Seal wanted between a motor's rear bracket and the plastic cover over its encoder, against coolant jets (IP65). 20,000 a year.

Origin on the motor's axis. The bracket's outline is a 60 square with its corners cut back to flats about 39 wide. Its bed lies 0.8 below four raised pads, on which the cover stops. The pads fill the outline outward from x = ±24.2 and y = ±13.7, with inner corners rounded 2.3, and the cover's screws pass through them at (±26.5, ±16). A centring ring 50 across stands up from the bed. The bracket's own three M2.5 screws lie flush in the bed at (15.5, 26), (15.5, -26) and (-15.5, -26), in countersinks 5.6 across. The cover's rim reaches out to y = ±29.5. Its hollow reaches y = 23.7 at the upper screw and y = -27.3 at the two lower ones, and the hollow's corners are cut straight from (±19.7, ±19.9) to about (±17, ±23.5). The cover comes off for service, so the seal must go back in the right place without measuring.

The pads fix the gap at 0.8 however hard the screws are turned. A sheet 1.0 thick is therefore squeezed by 0.2, a fifth of its thickness, and the plastic cover isn't bent over soft rubber. Common sheet can be 0.2 thinner, though, and then it isn't squeezed at all. So it is ordered to 1.0 ± 0.1, which keeps the squeeze between 0.1 and 0.3. NBR suits oily coolant, and a flat shape is cut with a steel-rule die.

The opening is 50.6, so the gasket drops over the centring ring and finds its own place. The outline follows the bracket 0.1 inside its edge. Round the pads it stands 0.3 back, so that rubber can't creep onto a pad and hold the cover off. The cover's screws lie within the pads, outside the sealed line, so the gasket needs no screw holes. Its narrowest band, between a pad's corner and the opening, is 3.1. The cover's rim presses on less than that: 1.1 at the outline's cut-back corners.

The bracket's own screws need a seal of their own. Their countersinks run under the rim from the cover's hollow to 0.7 from its outer edge (29.5 - 26 - 2.8), so if they stayed open, only that strip would keep a jet out of the gap round each head, and so out of the encoder. Once these screws are tight, their three countersinks and hex sockets are therefore filled flush with a solvent-free, oil-resistant acrylic sealant that cures under a UV lamp in seconds. The gasket is laid only on the cured sealant, so it doesn't stick, and the filling stays in place when the cover comes off. The rim then presses the gasket on a closed bed over its whole width, which is 2.2 at the two lower screws (29.5 - 27.3). Whoever takes the bracket itself off must pick the sockets clear, and fill them again afterwards.

CAD program (FreeCAD, mm):

```python
"""Housing gasket."""

import FreeCAD as App
import Part
from FreeCAD import Vector

FLANGE = 60
TIE_X, TIE_Y = 26.5, 16
BODY = 59.4
TOP_FLAT, SIDE_FLAT = 38.6, 39
ROOT_R, TOP_EDGE_R, SIDE_EDGE_R = 4, 0.8, 1.6
PILOT_D = 50
EAR_PAD_R, EAR_GAP = 2.3, 0.3
GASKET_T = 1  # sheet ordered to 1.0 +/- 0.1; the pads squeeze it to 0.8


def corners(x, y):
    return [(x, y), (-x, y), (-x, -y), (x, -y)]


def rounded_outline(points):
    """A face through (x, y, corner radius) points, all its corners square."""
    arcs = []
    for i, (x, y, radius) in enumerate(points):
        corner = Vector(x, y, 0)
        before = Vector(*points[i - 1][:2], 0) - corner
        after = Vector(*points[(i + 1) % len(points)][:2], 0) - corner
        before.normalize()
        after.normalize()
        diagonal = before + after
        centre = corner + diagonal * radius
        middle = centre - diagonal * (radius / diagonal.Length)
        arcs.append(Part.Arc(corner + before * radius, middle, corner + after * radius))
    edges = []
    for i, arc in enumerate(arcs):
        edges.append(Part.LineSegment(arcs[i - 1].EndPoint, arc.StartPoint).toShape())
        edges.append(arc.toShape())
    return Part.Face(Part.Wire(edges))


def four_ways(quarter):
    """A quarter of an outline, mirrored about both axes."""
    half = quarter + [(-x, y, r) for x, y, r in reversed(quarter)]
    return half + [(-x, -y, r) for x, y, r in half]


def body_outline(grow=0):
    """The square with relieved corners that housing, rear bracket and encoder housing share."""
    half, top, side = BODY / 2 + grow, TOP_FLAT / 2 + grow, SIDE_FLAT / 2 + grow
    return rounded_outline(four_ways([(half, side, SIDE_EDGE_R + grow), (top, side, ROOT_R - grow), (top, half, TOP_EDGE_R + grow)]))


def ears(radius):
    """The four corners round the encoder housing's screws."""
    half = FLANGE / 8
    return [
        rounded_outline([(x + dx, y + dy, radius) for dx, dy in corners(half, half)])
        for x, y in corners(TIE_X - radius + half, TIE_Y - radius + half)
    ]


# It is laid once the sealant over the bracket's three screws has cured
up = Vector(0, 0, GASKET_T)
gasket = body_outline(0.1).extrude(up)
for ear in ears(EAR_PAD_R + EAR_GAP):
    gasket = gasket.cut(ear.extrude(up))
gasket = gasket.cut(Part.makeCylinder(PILOT_D / 2 + 0.3, GASKET_T))

result = gasket.removeSplitter()
Part.show(result)
```
